A drive chain in a small tracked-style wheeled vehicle stretches with wear, and a sliding shoe presses its upper run down. This part holds the shoe above a 5 mm steel floor, which has a through slot of 30.2 x 5.2 mm to place it, the long side along the chain. Taking the floor's top face as datum, the shoe's two M8 bolts lie level, 36 mm apart, and must be settable anywhere from 128 mm down to 84 mm. The shoe is 25 mm thick, centred on the chain, and seats flat against this part; the chain is 17 mm wide over its pins. At peak torque with the chain fully worn, the shoe is pushed up with 3.2 kN for seconds. The space is damp, and 800 are needed a year.

The job is an upright with a long adjustment, so a flat laser-cut plate of S235 does it without a bend. Two vertical slots, 9 mm wide and 58 mm long overall, let the M8 bolts cover the whole range with a little to spare.

The shoe's push acts 15 mm from the middle of the 5 mm plate. At the slots 48 mm of the 66 mm width remains, so bending gives 3,200 × 15 / 200 = 240 MPa, with about 13 MPa of tension on top. That is just past the 235 MPa yield at the surface, so this rare load may leave a slight set. A flat section folds only at about 1.5 times first yield.

A 30 mm tab at the foot reaches 5 mm down, through the floor's thickness. It places the post for welding without a jig. The top corners are rounded to 8 mm. After welding the post is painted with the floor.

The model, in FreeCAD:

```python
"""Tensioner post. Slotted upright beside a coupling chain.
The origin is level with the shoe's bolts at the top of their range, 128.5 above the floor's top face, and y points up"""

import math
import FreeCAD as App
import Part
from FreeCAD import Vector

TUB_T = 5
TAB = 30
FLOOR_Z = 108
TYRE_R = 172
PITCH = 12.7
PLATE_H = 11.8
AXLE_TEETH = 19
SHOE_UP = 20
SHOE_HOLES = 36
POST_T = 5
POST_W = 66
SHOE_TRAVEL = 45
CLEAR = {3: 3.2, 4: 4.5, 6: 6.6, 8: 9, 10: 11}  # ISO 273 clearance holes
SIDES = (-1, 1)


def sin(angle):
    return math.sin(math.radians(angle))


def pitch_radius(teeth):
    return PITCH / 2 / sin(180 / teeth)


def slot(x, y, length, width):
    """Upright slot through the post, length between the centres of its ends"""
    r = width / 2
    low, high = y - length / 2, y + length / 2
    wire = Part.Wire([
        Part.LineSegment(Vector(x + r, low, 0), Vector(x + r, high, 0)).toShape(),
        Part.Arc(Vector(x + r, high, 0), Vector(x, high + r, 0), Vector(x - r, high, 0)).toShape(),
        Part.LineSegment(Vector(x - r, high, 0), Vector(x - r, low, 0)).toShape(),
        Part.Arc(Vector(x - r, low, 0), Vector(x, low - r, 0), Vector(x + r, low, 0)).toShape(),
    ])
    return Part.Face(wire).extrude(Vector(0, 0, POST_T))


SHOE_Z = TYRE_R + pitch_radius(AXLE_TEETH) + PLATE_H / 2 + SHOE_UP

post = Part.makeBox(POST_W, SHOE_Z - FLOOR_Z + 20, POST_T, Vector(-POST_W / 2, FLOOR_Z - SHOE_Z, 0))
top_corners = [
    e for e in post.Edges
    if abs(e.CenterOfMass.y - 20) < 1e-3 and abs(e.CenterOfMass.z - POST_T / 2) < 1e-3
]
post = post.makeFillet(8, top_corners)

tab = Part.makeBox(TAB, 2 * TUB_T, POST_T, Vector(-TAB / 2, FLOOR_Z - SHOE_Z - TUB_T, 0))
post = post.fuse(tab).removeSplitter()

for side in SIDES:
    post = post.cut(slot(side * SHOE_HOLES / 2, 2 - SHOE_TRAVEL / 2, SHOE_TRAVEL + 4, CLEAR[8]))

result = post
Part.show(result)
```
